We need 4,000 gripper fingers a year, two per gripper, both from one drawing. Datum: the back of the base, and the plane where the two fingers meet when shut.

The base slides sideways by 3.15 mm in a greased, hard-anodised T-slot, 5 mm deep and 14 wide, with a 10 mm mouth through lips 3 mm thick. The slot ends 21.5 mm from the meeting plane. A cam rail drives the finger. It is 7 mm wide and 1.5 thick, at 35° to the forward direction, its outer face 7.7 mm from the plane at the back and closing in forwards. A 2.5 mm web carries it, with a 3.2 mm groove each side of the web. The rail enters from the front at assembly.

Customers' jaws seat 7.3 mm from the plane, on M3 screws 18 and 25 mm forward; the tip is at 29 mm. Grip reaches 43 N opening and 37 N closing, 34 mm forward. Expect swarf, oil mist and frequent jaw changes.

Jaws come off and on often, so the M3 threads need something tougher than aluminium. Stainless 304 also stands the oil mist. I mill the finger from bar and grind the faces that slide.

The base is 18.1 mm long, nearly all that the slot allows once the finger is open, because a long foot lowers the end loads from the overhung grip. It has 0.06 mm of play. The slanted T-slot is cut between two cheeks, so the foot still bears over its full length. Two hooks, 1.6 mm thick and 3.5 apart, reach behind the rail to pull the finger shut. The slot flares at 15° at the front, where the rail enters.

The post is 5 x 8 mm: 43 N x 26.5 mm over 33 mm³ gives 34 MPa at its root, far below yield. The M3 holes run right through, countersunk on both sides.

The model, in CadQuery:

```python
"""Finger."""

from math import cos, radians, sin, tan
import cadquery as cq

M3 = (3, 0.5, 2.5)
SINK = 0.25  # countersink at the mouth of a thread
BREAK = 0.3  # chamfer on outside edges
WEDGE = 35  # angle of the cam's rails to the bore, flat enough for the rated grip with ordinary grease
STROKE = 4.5
GAP = 14.6  # between the closed fingers
LENGTH = 67.3
BORE_X = 25
GUIDE_X = 38.3
GUIDE_DEPTH = 5
GUIDE_W, GUIDE_NECK = 14, 10  # widths of the T-slot
ROD_LEN = 16.4
CAM_LEN = 8
CAM_TIP_W = 10.4
CAM_T, CAM_WEB, TRACK_R = 7, 2.5, 0.5  # thickness, what is left between the grooves, and their root radius
RAIL = 1.5  # thickness of a rail, which is ground on both faces
GUIDE_PLAY, WEDGE_PLAY = 0.06, 0.12  # in lithium grease with MoS2; the air takes up the wedge's play at every grip
BASE_LEN, BASE_H = 18.1, 7.5
FOOT_W, FOOT_H, NECK_W = GUIDE_W - GUIDE_PLAY, GUIDE_DEPTH - GUIDE_PLAY, GUIDE_NECK - 0.2
HOOK, HOOK_GAP, SLOT_W = 1.6, CAM_WEB + 2 * TRACK_R, CAM_T + 0.4  # T-slot for the cam's rail
SLOT_LEAD, SLOT_FLARE = 1.2, 15  # length and angle of the lead-in at its front
POST_T, POST_W, POST_BREAK = 5, 8, 0.4
JAW_FIRST, JAW_PITCH = 4, 7  # M3 threads for the user's jaws
PISTON_LEN = 12
SOCKET_Z = 9
PISTON_X = BORE_X - PISTON_LEN - STROKE
CAM_X = PISTON_X + SOCKET_Z
FINGER_X = GUIDE_X + GUIDE_PLAY / 2
FINGER_LEN = LENGTH - FINGER_X
RAIL_Y = CAM_TIP_W / 2 + (CAM_X + ROD_LEN + CAM_LEN - FINGER_X) * tan(radians(WEDGE))  # a rail's outer face at the back of the finger


def wedge_plane():
    """On a finger: the outer face of the cam's rail; x runs along the rail, z points at the cam."""
    return cq.Plane(
        origin=(0, RAIL_Y, 0),
        xDir=(cos(radians(WEDGE)), -sin(radians(WEDGE)), 0),
        normal=(-sin(radians(WEDGE)), -cos(radians(WEDGE)), 0),
    )


def jaw_holes():
    return [FINGER_LEN - JAW_FIRST - k * JAW_PITCH for k in range(2)]


def slot_flank(width):
    """On the wedge plane: one flank of a finger's slot, from behind its back to the flared front."""
    front = BASE_H / cos(radians(WEDGE)) + RAIL * tan(radians(WEDGE))
    return [(-2, width / 2), (front - SLOT_LEAD, width / 2), (front + SLOT_LEAD, width / 2 + 2 * SLOT_LEAD * tan(radians(SLOT_FLARE)))]


# T-shaped base, with lead-ins for the guide
finger = (
    cq.Workplane("YZ")
    .box(BASE_LEN, FOOT_W, FOOT_H, centered=(False, True, False))
    .edges("|X")
    .chamfer(BREAK)
    .faces("<X")
    .edges()
    .chamfer(BREAK)
)
neck = cq.Workplane("YZ", origin=(FOOT_H, 0, 0)).box(BASE_LEN, NECK_W, BASE_H - FOOT_H, centered=(False, True, False))
finger = finger.union(neck)

# Post, with the threads for a jaw
post = (
    cq.Workplane("YZ", origin=(BASE_H, 0, 0))
    .center(GAP / 2 + POST_T / 2, 0)
    .rect(POST_T, POST_W)
    .extrude(FINGER_LEN - BASE_H)
    .faces(">X")
    .edges()
    .chamfer(POST_BREAK)
)
finger = (
    finger.union(post)
    .copyWorkplane(cq.Workplane("XZ", origin=(0, GAP / 2, 0)))
    .pushPoints([(x, 0) for x in jaw_holes()])
    .hole(M3[0])
    .edges("%CIRCLE")
    .chamfer(SINK)
)

# Slanted T-slot for the cam's rail, and room for its head between two cheeks that bear in the guide over the whole base
hooks = RAIL + WEDGE_PLAY
for width, start, height in ((SLOT_W, 0, hooks), (HOOK_GAP, hooks, HOOK), (SLOT_W, hooks + HOOK, BASE_H)):
    flank = slot_flank(width)
    slot = (
        cq.Workplane(wedge_plane())
        .workplane(offset=start)
        .polyline([(x, -y) for x, y in flank] + flank[::-1])
        .close()
        .extrude(height)
    )
    finger = finger.cut(slot)

result = finger
```
